Between a strain-wave reducer's cup and the tool flange of a robot arm sits a crossed roller bearing. We need the piece that passes the cup's torque on and clamps the bearing's inner ring from behind.

Datum: the ring's rear face, z toward the tool.
- Ring: Ø30 bore, 10 mm wide, Ø41.6 outside.
- Cup: its floor, Ø27, ends at z −2.2, with a 0.2 mm friction shim against your piece. Six M3 screws of class 12.9 on Ø19 run through everything into the flange.
- A spigot, Ø11, centres the cup and reaches to z 0.8.
- Tool flange: fills the ring's bore from the front down to z 3.2, and carries two Ø3 dowels on Ø23 that reach back to z −0.8.

Peak torque is 32 N m, more in a crash. Cup and bearing must run true to each other. The room is full of grease. Quantity: 400 a year.

The piece is a stepped ring. A collar 37 mm across and 2 mm thick bears on the bearing's ring, and a 30 mm seat, 3 mm long, enters its bore. That stops 0.2 mm short of the flange, so the six screws squeeze the ring and nothing else.

The 11 mm bore takes the cup's spigot. Because cup and bearing must run true, bore and seat are ground in one holding after turning and drilling.

Torque crosses to the flange by friction on the ring's faces: 6 × 3.5 kN × 0.12 × 17 mm is about 43 N m, not much above the 32 N m peak. The two dowels back it up for a crash. Even if they took the whole peak, each would carry 32 / (2 × 11.5 mm) = 1.4 kN. Their holes are reamed together with the flange's, so both share the load. The material is 42CrMo4.

CAD program (CadQuery, mm):

```python
"""Output washer. z = 0 is the collar's rear face, 2 mm behind the bearing ring's rear face, from which the brief counts; z points toward the tool."""

import cadquery as cq

SW_BORE = 11
SW_OUT_PCD = 19
FLANGE_BEARING_BORE = 30
OUTPUT_DOWELS = [(0, 11.5), (0, -11.5)]
EDGE = 0.2

# collar, spigot for the bearing and bore
washer = (
    cq.Workplane("XY")
    .circle(37 / 2)
    .extrude(2)
    .faces(">Z")
    .edges()
    .chamfer(EDGE)
    .faces(">Z")
    .workplane()
    .circle(FLANGE_BEARING_BORE / 2)
    .extrude(3)
    .faces(">Z")
    .workplane()
    .hole(SW_BORE)
    .faces("<Z or >Z")
    .edges()
    .chamfer(EDGE)
)

# screw holes
washer = washer.faces(">Z").workplane().polarArray(SW_OUT_PCD / 2, 0, 360, 6).hole(3.4)

# dowel holes
washer = washer.faces(">Z").workplane().pushPoints(OUTPUT_DOWELS).hole(3)

result = washer
```
